A tabletop robot of 300 g needs grip from a small wheel.

- Rim: 27.4 mm across and 6 mm wide. Around its middle runs a ridge 2.4 mm wide and 0.6 mm high.
- Outside diameter 34 mm as made; width up to 8 mm.
- Load 1.5 N. The motor can push at the rim with up to 5 N, so the tyre should slip on the table, not on the rim.
- It is fitted by hand, without glue, and must not walk off sideways when the robot turns on the spot.
- Clean, dry, indoor surfaces.
- 200,000 a year.

Grip at so light a load asks for a soft, lively material, so the tyre is moulded in natural rubber. A groove inside needs a core, and rubber can be stretched off it.

The bore is 26.6 mm, 0.8 mm under the rim. That 3% of stretch makes it hold without glue. The groove, 2.4 mm wide, takes the rim's ridge and keeps the tyre from walking off. It is 2 mm deep, much deeper than the ridge, so a hollow remains under a tread of 1.7 mm, which can give a little over bumps.

The tread has a 9 mm crown radius, so the wheel touches near its middle and turns on the spot with less scrubbing. It has 72 cross ribs, with grooves 0.35 mm deep between them. The tyre is 6.5 mm wide and slightly overlaps the rim.

Stretching may raise the outside diameter by up to 0.6 mm, which should be measured on the rim.

The model, in build123d:

```python
"""Tyre. z = 0 is its middle plane. Its bore is as moulded, before it is stretched over the rim."""

from math import asin, degrees
from build123d import *

tyre_d = 34
tyre_w = 6.5
crown_r = 9
shoulder_r = 0.5
bead_r = 0.9
ribs, rib_round, groove_w, groove_root, groove_depth = 72, 0.9, 1.3, 0.2, 0.35
rim_d = 27.4
ridge_w = 2.4
stretch = 0.8
tread_t = 1.7  # over the hollow inside the tyre


def tread_groove():
    """The room between two rounded ribs on +x; it follows the crown from shoulder to shoulder."""
    crest, sweep = tyre_d / 2, 2 * degrees(asin(tyre_w / 2 / (crown_r - 1)))
    crown = Axis((crest - crown_r, 0, 0), (0, 1, 0))
    with BuildSketch() as section:
        with BuildLine():
            for side in (1, -1):
                RadiusArc((crest - groove_depth, side * groove_root / 2), (crest, side * groove_w / 2), -side * rib_round)
            Line((crest - groove_depth, -groove_root / 2), (crest - groove_depth, groove_root / 2))
            Polyline((crest, -groove_w / 2), (crest + 1, -groove_w / 2), (crest + 1, groove_w / 2), (crest, groove_w / 2))
        make_face()
    with BuildPart() as groove:
        revolve(section.face().rotate(crown, -sweep / 2), axis=crown, revolution_arc=sweep)
    return groove.part


r, bore = tyre_d / 2, (rim_d - stretch) / 2
with BuildPart() as part:
    with BuildSketch(Plane.XZ) as section:
        with Locations((r - crown_r, 0)):
            Circle(crown_r)
        with Locations((bore, 0)):
            Rectangle(r, tyre_w, align=(Align.MIN, Align.CENTER), mode=Mode.INTERSECT)
        fillet([v for v in section.vertices() if v.X > bore + 1 and abs(v.Y) > 1], shoulder_r)
        fillet(section.vertices().group_by(Axis.X)[0], bead_r)
        with Locations((bore, 0)):
            RectangleRounded(2 * (r - tread_t - bore), ridge_w, ridge_w / 3, mode=Mode.SUBTRACT)
    revolve(axis=Axis.Z)
    with PolarLocations(0, ribs):
        add(tread_groove(), mode=Mode.SUBTRACT)

result = part.part
```
